Needed 300 times a year, this part closes one end of a crawler's axle tube and carries both a wheel's bearings and the gearmotor. From the tube's end face inward, the bore is 38 mm for 7 mm, then 37.3 mm behind a 30° ramp; two M3 screws come in radially 4 mm inside, 10° and 65° below horizontal, both on the side towards the crawler's middle. The wheel's axis lies 7 mm above the tube's. Its two sealed bearings, 10 × 19 × 5 mm, reach from 4 mm outside the end face to 10 mm inside, and the hub ends 12.15 mm inside. The motor has a 12 mm boss, 6 mm long, on the wheel's axis, and six M3 threads, 3 mm deep and 60° apart, one of them straight below, on a 31 mm circle about the tube's axis. A chain passes 4.6 mm outside the end face. The wheel may push with 150 N, 32.5 mm outside; the motor's peak torque is 1.2 N m. Dust and splashes must stay out.

The plug must hold two bearings in line, off centre, and seal in the tube. It is turned from 6061-T6 and anodised.

Both 18.99 mm seats are bored in one set-up. A solid 4 mm shoulder stands between them, so side thrust either way ends on metal and not on a press fit. With 9 mm between bearing centres, 150 N at the wheel loads the outer bearing with 667 N.

The plug reaches 18.5 mm into the tube: 12.15 mm for the hub, 6 mm for the motor's boss and 0.35 mm of clearance. A 1 mm O-ring sits in a 35.7 mm groove, behind the radial threads, so the radial screw holes lie outside the seal. The three motor screws run through the plug inside it, so each must be set in locking sealant under its head.

The nose is 23 mm across. Two of the three motor screws need 6.1 mm of head room that cuts about 1.1 mm into it, which leaves 0.9 mm round the seat. A 39.6 mm flange stops the plug at the tube's end.

The model, in CadQuery:

```python
"""Motor plug; z = 0 is the tube's end face, z points out of the tube, y up and x towards the crawler's middle."""

import math
import cadquery as cq

LEAD = 0.4  # lead-in chamfer of bores, spigots and shaft ends
CLEAR = {2: 2.4, 3: 3.4, 4: 4.5}  # clearance holes
MOTOR_OFFSET = 7
MOTOR_RING = 31
MOTOR_SCREW_ANGLES = (30, 150, 270)
TUBE_L = 92
TUBE_BORE = 37.3  # bored from end to end after welding
TUBE_MOUTH = 38
RAMP_L = (TUBE_MOUTH - TUBE_BORE) / 2 / math.tan(math.radians(30))  # squeezes the O-ring behind the holes
RADIAL_ANGLES, RADIAL_X = (-10, -65), 42  # plug screws, facing inward and down
BEARING_W = 5
BEARING_LIP = 17
BEARING_SEAT, BEARING_GAP = 18.99, 4  # a light press, M7: the shoulder takes the thrust
PLUG_D, PLUG_LAND_D, PLUG_LAND_L, PLUG_FLANGE_D, PLUG_FLANGE_L = 37.25, 37.95, 6.7, 39.6, 1
MOTOR_PLUG_L, IDLER_PLUG_L, NOSE_D, NOSE_L = 18.5, 11, 23, 4
PLUG_GROOVE_D = 35.7
PLUG_GROOVE_W = 1.3
PLUG_GROOVE_Z = -9.9
PLUG_THREAD_L = 6
HEAD_ROOM_D = 6.1
NOSE_X = TUBE_L / 2 + NOSE_L
BEARING_XS = (NOSE_X - BEARING_W, NOSE_X - 2 * BEARING_W - BEARING_GAP)


def section(*points, y=0):
    """Half section of a turned shape, from (diameter, z) corners."""
    return cq.Workplane("XZ", origin=(0, y, 0)).polyline([(d / 2, z) for d, z in points]).close()


def polar(r, angle):
    return r * math.cos(math.radians(angle)), r * math.sin(math.radians(angle))


def radial(angle, r, z):
    """A place on a round face about z, looking outward."""
    return cq.Plane(origin=(*polar(r, angle), z), xDir=(0, 0, 1), normal=(*polar(1, angle), 0))


def plug_radial_angles(driven):
    return [a if driven else 180 - a for a in RADIAL_ANGLES]


def plug_blank(driven):
    """The plug before its motor screw holes: the O-ring's groove, the radial M3 threads, and off centre the nose and two bearing seats.

    driven=False would give the shorter plug, without a motor, for the tube's other end.
    """
    inner, groove_top = -(MOTOR_PLUG_L if driven else IDLER_PLUG_L), PLUG_GROOVE_Z + PLUG_GROOVE_W
    outer_seat, inner_seat = (x - TUBE_L / 2 for x in BEARING_XS)
    mouth = BEARING_SEAT + 2 * LEAD
    bore = section(
        (0, NOSE_L), (mouth, NOSE_L), (BEARING_SEAT, NOSE_L - LEAD), (BEARING_SEAT, outer_seat), (BEARING_LIP, outer_seat),
        (BEARING_LIP, inner_seat + BEARING_W), (BEARING_SEAT, inner_seat + BEARING_W), (BEARING_SEAT, inner_seat),
        (mouth, inner_seat - LEAD), (mouth, inner), (0, inner), y=MOTOR_OFFSET).revolve(360, (0, 0, 0), (0, 1, 0))
    nose = cq.Workplane("XY", origin=(0, MOTOR_OFFSET, 0)).circle(NOSE_D / 2).extrude(NOSE_L)
    blank = section(
        (0, inner), (PLUG_D - 2 * LEAD, inner), (PLUG_D, inner + LEAD), (PLUG_D, PLUG_GROOVE_Z), (PLUG_GROOVE_D, PLUG_GROOVE_Z),
        (PLUG_GROOVE_D, groove_top), (PLUG_D, groove_top), (PLUG_D, -PLUG_LAND_L - RAMP_L), (PLUG_LAND_D, -PLUG_LAND_L),
        (PLUG_LAND_D, 0), (PLUG_FLANGE_D, 0), (PLUG_FLANGE_D, PLUG_FLANGE_L), (0, PLUG_FLANGE_L),
    ).revolve(360, (0, 0, 0), (0, 1, 0)).union(nose).cut(bore)
    for a in plug_radial_angles(driven):
        place = radial(a, PLUG_LAND_D / 2, RADIAL_X - TUBE_L / 2)
        blank = blank.cut(cq.Workplane(place).circle(1.5).extrude(-PLUG_THREAD_L))
    return blank


blank = plug_blank(True)
plug = (
    blank.copyWorkplane(cq.Workplane("XY", origin=(0, 0, NOSE_L)))
    .pushPoints([polar(MOTOR_RING / 2, a) for a in MOTOR_SCREW_ANGLES])
    .cboreHole(CLEAR[3], HEAD_ROOM_D, NOSE_L - PLUG_FLANGE_L)  # the screws enter 2.5: more than 3 would jam the gears
)

result = plug
```
